Design one of the two crossed levers of an air-driven gate nipper, 4,000 a year; sizes run from the pivot axis and the centre plane where the edges meet. It swings in a 7 mm slot and shares that thickness equally with the other lever's boss (radius 8.7 mm, at the back); a hollow pivot, 6.02 mm across with a soft end to be spread at the front face, must stay fast in it. Its edge, 12 to 24 mm ahead and flush with the back, takes 350 N at its middle, while a sliding taper presses the tail's outer corner with 200 N or more, 32 mm behind and 5.5 mm out; the tail ends at 36 mm. A return spring, 3.8 mm across, pushes 13 mm behind and needs its seat 3.8 mm from the centre plane. The other tail's inner face lies 1 mm beyond that plane and must take any surplus closing force, after 0.3 mm of bending and play; at 29° of opening a flat on the other boss, 6.7 mm from the axis and then sloping 20°, must be stopped.

An edge, a sliding heel and two stops in one piece call for hard steel throughout: O1 at 60 HRC. At 4,000 a year it is worth forging, then milling, hardening and grinding.

The lever is 6.96 mm thick, and the lap leaves 3.48 mm at the boss. The shoulders have 0.5 mm root radii against quench cracks. One carries a 20° ramp, on which the other boss lands.

The jaw is 3.5 mm thick past its root, with a 40° bevel down to a 0.05 mm land. The head stands back 0.4 mm, so only the edge touches.

The pivot hole is 6 mm, for a 0.02 mm press fit, with a 0.7 mm countersink to take the spread end. The spring sits in a pocket 4.4 mm wide and 2.8 mm deep, with about 3 mm of steel behind it.

The heel has a 2 mm radius for the taper to slide on. Inside the tail, a 4.5 mm pad stands 1.65 mm high. It leaves 0.35 mm to the other tail, just more than bending and play use up.

CAD program (build123d, mm):

```python
"""Front lever."""

import math
from build123d import *

FRONT = 1
slot = 7  # the blade slot of the nipper body; the blade is 7 +0 -0.05
slot_play = 0.04  # the blade swings in that slot
thick = slot - slot_play
lap = thick / 2
reach = 24  # pivot to tip
tail = 36  # pivot to tail
boss_r = 8.7
head_half = 7.5
corner_r = 1.3  # inside corners of the outline
edge_break = 0.2
chamfer_run_out = 1.5  # straight chamfers run on past their edges
edge_length = 12
edge_root = reach - edge_length
tip_width = 0.8
flank_start = 7  # the jaw's outer arc leaves the head here
relief = 0.4  # the head stands back from the edge, so that only the edges meet
ledge = 11.2
jaw_thick = 3.5
root_r = 2
crown_r = 36  # the jaw's front falls toward the tip on this radius
bevel_angle = 40
edge_land = 0.05  # the honed flat on which the edges butt; it is wider than the tips can rock
run_out = 10.5  # the bevel ends in a groove that dips under the ledge at the edge
run_out_skew = 10  # the groove rises toward the outer flank
run_out_r = 1
run_out_step = 0.15  # the groove's floor stands this far above the ground bevel
shoulder = 9.6  # pivot to each slanted shoulder
shoulder_angle = 19
shoulder_r = 1.2  # the outer corner of each shoulder
shoulder_overhang = 0.3  # that radius runs out past the flank
lap_r = 0.5  # the roots of the shoulders and of the stop pad are rounded against quench cracks
level_shoulder = 8.5  # pivot to the shoulder of the front lever's shank
rear_boss_r = 6.7  # underside of the rear boss, and pivot to its flat
ramp_angle = 20
ramp_top = 0.6  # from the line of the edge
ramp_back = 60  # from there the shoulder falls away to the crotch
shank_in = 1
shank_out = 7.8  # abreast of the pivot
shank_taper = 4
shank_chamfer = 0.4
heel_r = 2  # the corner on which the piston's taper bears
tail_angle = 45  # of the tail's bevel, from the level
tail_r = 0.5
pad_d = 4.5
pad_at = 32.7
pad_gap = 0.35  # under the pad when the edges touch; bending and play take 0.3 of it in the rated cut, and the rest is for wear
seat_d = 6  # hole in the front lever
lead_in = 0.3  # at the mouths of the holes, and of the spring pockets
flare = 0.7  # the sleeve's end is riveted into a countersink and ground flush; it leaves a fine seam round the bore
pocket_at = 13  # pivot to the pockets; they are square to the shanks, so the spring is straight when the blade is shut
pocket_d = 4.4
pocket_depth = 2.8  # to a flat floor; shut, the spring is 7.6 long, and 6 when solid
open_angle = 14.5  # each lever, from shut


def polar(radius, angle):
    return radius * math.cos(math.radians(angle)), radius * math.sin(math.radians(angle))


def on_circle(radius, x):
    return math.sqrt(radius**2 - x**2)


def slope(angle):
    return math.tan(math.radians(angle))


def shank_flank(y):
    return shank_out + y * slope(shank_taper), y


def corner(sketch, point):
    return sketch.vertices().sort_by_distance(point)[0]


def handed(shape, hand):
    return shape if hand == FRONT else shape.mirror(Plane.YZ)


boss_corner = polar(boss_r, math.degrees(math.acos(shank_out * math.cos(math.radians(shank_taper)) / boss_r)) - shank_taper)
tail_corner = (shank_in, -tail + tail_r - tail_r / slope((90 - tail_angle) / 2))
heel_corner = shank_flank((tail_corner[1] + (shank_out - shank_in) * slope(tail_angle)) / (1 - slope(shank_taper) * slope(tail_angle)))
sole_angle = 270 + ramp_angle - 2 * open_angle
sole = polar(rear_boss_r, sole_angle)
toe = polar(boss_r, sole_angle - math.degrees(math.acos(rear_boss_r / boss_r)))
ramp_drop = rear_boss_r / math.cos(math.radians(ramp_angle))
ramp_foot = ((level_shoulder - ramp_drop) / slope(ramp_angle), -level_shoulder)
ramp_nose = (ramp_top, -ramp_drop - ramp_top * slope(ramp_angle))


def outline(hand):
    """A lever seen from the front."""
    tip = (-tip_width, reach)
    jaw_side = (-head_half, -on_circle(boss_r, head_half))
    crotch = (shank_in, -on_circle(boss_r if hand == FRONT else rear_boss_r, shank_in))
    notch = (-relief, on_circle(boss_r, relief))
    relief_top = (-relief, ledge)
    with BuildSketch() as plan:
        with BuildLine():
            Polyline((0, edge_root), (0, reach), tip)
            TangentArc((-head_half, flank_start), tip, tangent=(0, 1))
            Line((-head_half, flank_start), jaw_side)
            if hand == FRONT:
                RadiusArc(jaw_side, crotch, -boss_r)
            else:
                RadiusArc(jaw_side, toe, -boss_r)
                Line(toe, sole)
                RadiusArc(sole, crotch, -rear_boss_r)
            Polyline(crotch, tail_corner, heel_corner, boss_corner)
            RadiusArc(boss_corner, notch, -boss_r)
            Line(notch, relief_top)
            RadiusArc(relief_top, (0, edge_root), corner_r)
        make_face()
        fillet([corner(plan, crotch), corner(plan, notch)], corner_r)
        fillet(corner(plan, heel_corner), heel_r)
        fillet(corner(plan, tail_corner), tail_r)
    return handed(plan.sketch, hand)


def shoulders(hand):
    """Two blocks on either side of the lap, in which jaw and shank keep their full thickness."""
    far = reach + tail
    jaw_x, shank_x = -head_half - shoulder_overhang, shank_flank(-shoulder)[0] + shoulder_overhang

    def slanted(x, side):
        return x, side * shoulder / math.cos(math.radians(shoulder_angle)) + x * slope(shoulder_angle)

    with BuildSketch() as blocks:
        Polygon(slanted(jaw_x, 1), slanted(head_half, 1), (head_half, far), (jaw_x, far), align=None)
        if hand == FRONT:
            wall = [(shank_x, -level_shoulder), ramp_foot, ramp_nose, (-head_half, ramp_nose[1] - (ramp_top + head_half) * slope(ramp_back))]
        else:
            wall = [slanted(shank_x, -1), slanted(-head_half, -1)]
        Polygon(*wall, (-head_half, -far), (shank_x, -far), align=None)
        fillet(blocks.vertices(), shoulder_r)
    return handed(blocks.sketch, hand)


def jaw_relief():
    """What is taken from the front of the jaw, seen along X: ledge, root radius and crown."""
    crown_start = ledge + root_r
    with BuildSketch() as side:
        with BuildLine():
            root = CenterArc((crown_start, jaw_thick + root_r), root_r, 180, 90)
            crown = CenterArc((crown_start, jaw_thick - crown_r), crown_r, 90, -20)
            Polyline(crown @ 1, ((crown @ 1).X, 2 * thick), (ledge, 2 * thick), root @ 0)
        make_face()
    return side.sketch


def bevel_plane(hand, start, skew=0):
    """Square to the bevel, `start` along the edge: x runs toward the tip, y stands off the bevel."""
    across, down = polar(1, -bevel_angle)
    square = Plane(origin=(0, start, edge_land), x_dir=(0, 1, 0), z_dir=(across, 0, down * hand))
    return Plane(square.location * Rot(Y=-hand * skew))


def pocket_plane(hand):
    """On the inner face of the shank, at the mouth of the spring pocket; z points into it."""
    return Plane(origin=(hand * shank_in, -pocket_at, thick / 2), z_dir=(hand, 0, 0))


def chamfer_along(hand, start, end, level, size):
    """What a 45 degree chamfer takes from a straight edge; it runs out past both ends."""
    start, end = (Vector(hand * x, y, level) for x, y in (start, end))
    with BuildPart() as cut:
        with BuildSketch(Plane(origin=(start + end) / 2, x_dir=(0, 0, 1), z_dir=end - start)):
            RegularPolygon(size, 4)
        extrude(amount=(end - start).length / 2 + chamfer_run_out, both=True)
    return cut.part


def pivot_hole(d, back_chamfer, front_chamfer, z0, z1):
    """Half section of a bore from z0 to z1, with a 45 degree chamfer at each end."""
    r = d / 2
    with BuildSketch(Plane.XZ) as section:
        Polygon((0, z0), (r + back_chamfer, z0), (r, z0 + back_chamfer), (r, z1 - front_chamfer), (r + front_chamfer, z1), (0, z1), align=None)
    return section.sketch


def lever(hand):
    """What the two levers share: outline, lap, jaw, chamfers and spring pocket."""
    with BuildPart() as part:
        # The half with the boss and the shoulders on it, cut to the outline
        with BuildSketch(Plane.XY.offset(lap)):
            Rectangle(reach, 4 * tail)
        extrude(amount=lap, dir=(0, 0, hand))
        with BuildSketch(Plane.XY.offset(lap)):
            add(shoulders(hand))
        extrude(amount=lap, dir=(0, 0, -hand))
        floor = part.faces().filter_by(Plane.XY).group_by(Axis.Z)[1][0]
        fillet(floor.inner_wires().edges(), lap_r)
        extrude(outline(hand), amount=thick, dir=(0, 0, 1), mode=Mode.INTERSECT)

        # Thin jaw, flush with the back
        with BuildSketch(Plane.YZ):
            add(jaw_relief())
        extrude(amount=2 * head_half, both=True, mode=Mode.SUBTRACT)
        chamfer(part.faces().filter_by(Plane.XY).group_by(Axis.Z)[-1].edges(), edge_break)

        # Run-out, then the bevel itself
        with BuildSketch(bevel_plane(hand, run_out, run_out_skew)):
            with Locations((0, run_out_step)):
                RectangleRounded(reach, thick, run_out_r, align=Align.MIN)
        extrude(amount=2 * head_half, both=True, mode=Mode.SUBTRACT)
        with BuildSketch(bevel_plane(hand, edge_root)):
            Rectangle(reach, lap, align=Align.MIN)
        extrude(amount=2 * head_half, both=True, mode=Mode.SUBTRACT)

        # Chamfers along the shank's outer flank and the tail's bevel
        for level in (0, thick):
            add(chamfer_along(hand, boss_corner, heel_corner, level, shank_chamfer), mode=Mode.SUBTRACT)
            add(chamfer_along(hand, heel_corner, tail_corner, level, shank_chamfer), mode=Mode.SUBTRACT)

        # Spring pocket, with a chamfer that keeps its lip off the coils
        with BuildSketch(pocket_plane(hand)):
            Circle(pocket_d / 2)
        extrude(amount=pocket_depth, mode=Mode.SUBTRACT)
        with Locations(pocket_plane(hand)):
            Cone(pocket_d / 2 + lead_in, pocket_d / 2, lead_in, align=(Align.CENTER, Align.CENTER, Align.MIN), mode=Mode.SUBTRACT)
    return part.part


with BuildPart() as part:
    add(lever(FRONT))
    revolve(pivot_hole(seat_d, lead_in, flare, lap, thick), Axis.Z, mode=Mode.SUBTRACT)

    # Closing stop: it lands on the other tail once the edges carry the rated cut, and takes what the piston gives beyond that.
    # It is ground to its gap on the riveted blade, and again after each sharpening
    with BuildSketch(Plane.YZ.offset(shank_in)):
        with Locations((-pad_at, thick / 2)):
            Circle(pad_d / 2)
    extrude(amount=pad_gap - 2 * shank_in)
    fillet(part.edges(Select.LAST).filter_by(GeomType.CIRCLE).sort_by(Axis.X)[-1], lap_r)

result = part.part
```
